A cylinder's rod eye must stay in the middle of its fork. The fork's plates are 80 mm apart inside, but they are welded, and the gap can close by up to 1 mm. The eye turns on a needle bearing whose inner ring is 23 mm wide and 48 mm outside; the bearing's seals run on that ring, and the outer ring must stay free. The outer ring is 62 mm outside and the eye 100 mm across; both are 22 mm wide.

A 39.95 mm pin passes through everything. Fill the space at each side of the ring, with one kind of piece. Side force is under 0.5 kN. The pieces are slipped in from the side before the pin goes through, in a workshop with damp air. 240 a year.

This is a thick ring with a groove in both faces, and its length and its outside are the choices that matter. The fork leaves 80 − 23 = 57 mm. With only 1 mm taken off for the pull of the welds, each spacer would be 28 mm long. But when the fork has closed up, the three rings would fill its 79 mm exactly, with nothing left for tolerance or plating. So I take off 0.2 mm more and halve the rest: 27.9 mm each, within 0.05 mm over the zinc. At least 0.1 mm is then left, and the bearing's inner ring can drift by 1.3 mm at most.

The land round the bore is 47 mm across, half a millimetre inside the bearing ring's edge all round. It therefore presses on the inner ring only and can't rub on a seal. The bore is 40.2 mm, loose on the pin.

That land alone wouldn't keep the eye in the middle. A needle bearing holds nothing sideways: the eye can slide along the inner ring, and a plain 47 mm spacer couldn't stop it short of the fork's plate, 29 mm away. So the outside is 72 mm, with a groove 1 mm deep in both faces, from 47 to 64 mm in diameter. The groove clears the seal and the outer ring, and the greased rim stops the eye. The eye can then stand 1.15 mm from the middle at most: 0.5 mm along the inner ring, and half of the 1.3 mm drift. If the inner ring has drifted the other way, though, the eye's face reaches 1.3 mm past the ring's. The bearing's drawing must show that the seals still run on the ring there; if they don't, the spacers' length must be turned to suit each fork's measured gap, with 0.1 mm left in all.

The rim is 4 mm wide. At 0.5 kN its face, less the chamfer, carries about 0.7 MPa, so strength doesn't choose the steel: free-cutting bar turns quickly. Zinc plating keeps off rust, and 0.5 mm chamfers help the pin find its way through.

CAD program (build123d, mm):

```python
"""Eye spacer."""

from build123d import *

FORK_PLAY, LUG_PLAY = 1, 0.2  # taken off both spacers together, for the pull of the fork's welds; and the play of the bore on the 40 mm pin
CYLINDER_PIN_D = 40
NEEDLE_RACE = 48
NEEDLE_W = 23
ARM_BOX = 80
FIT_PLAY = 0.2  # also taken off both spacers together, for the tolerance of their length over the zinc
RIM_D, GROOVE_D, GROOVE_DEPTH = 72, 64, 1  # the rim stops the rod eye; the groove clears the bearing's seal and outer ring


def outline(points, plane=Plane.XY):
    """A closed outline; a third number rounds that corner."""
    with BuildSketch() as flat:
        with BuildLine():
            Polyline(*[p[:2] for p in points], close=True)
        make_face()
        for x, y, r in (p for p in points if len(p) == 3):
            fillet(flat.vertices().sort_by_distance((x, y, 0))[0], r)
    return plane * flat.sketch


def half_section(foot, outside, bore=(), edge=0.5):
    """Half the section of a turned piece, from steps of (diameter, top); a pair of diameters is a cone. Its outer corners are chamfered."""
    def stairs(steps):
        line = [(d / 2, z) for (size, top), low in zip(steps, [foot] + [s[1] for s in steps]) for d, z in zip(size if isinstance(size, tuple) else (size, size), (low, top))]
        return [b for a, b in zip([None] + line, line) if b != a]

    ring = stairs(outside) + stairs(bore or [(0, outside[-1][1])])[::-1]
    points = []
    for a, b, c in zip(ring[-1:] + ring, ring, ring[1:] + ring[:1]):
        p, u, v = Vector(b), Vector(b) - Vector(a), Vector(c) - Vector(b)
        if b[0] and u.cross(v).Z > 0 and abs(u.dot(v)) < 1e-6 and min(u.length, v.length) > 2 * edge > 0:
            points += [tuple(p - u.normalized() * edge)[:2], tuple(p + v.normalized() * edge)[:2]]
        else:
            points.append(b)
    return outline(points, Plane.XZ)


CYLINDER_PIN_HOLE = CYLINDER_PIN_D + LUG_PLAY
outside = RIM_D
land = NEEDLE_RACE - 1  # it presses on the bearing's inner ring only
bore = CYLINDER_PIN_HOLE
length = (ARM_BOX - NEEDLE_W - FORK_PLAY - FIT_PLAY) / 2
edge = 0.5

with BuildPart() as ring:
    revolve(half_section(0, [(outside, length)], [(bore, length)], edge), Axis.Z)
    for foot in (0, length - GROOVE_DEPTH):  # a groove in both faces, so the spacer fits either way round
        revolve(half_section(foot, [(GROOVE_D, foot + GROOVE_DEPTH)], [(land, foot + GROOVE_DEPTH)], 0), Axis.Z, mode=Mode.SUBTRACT)

result = ring.part
```
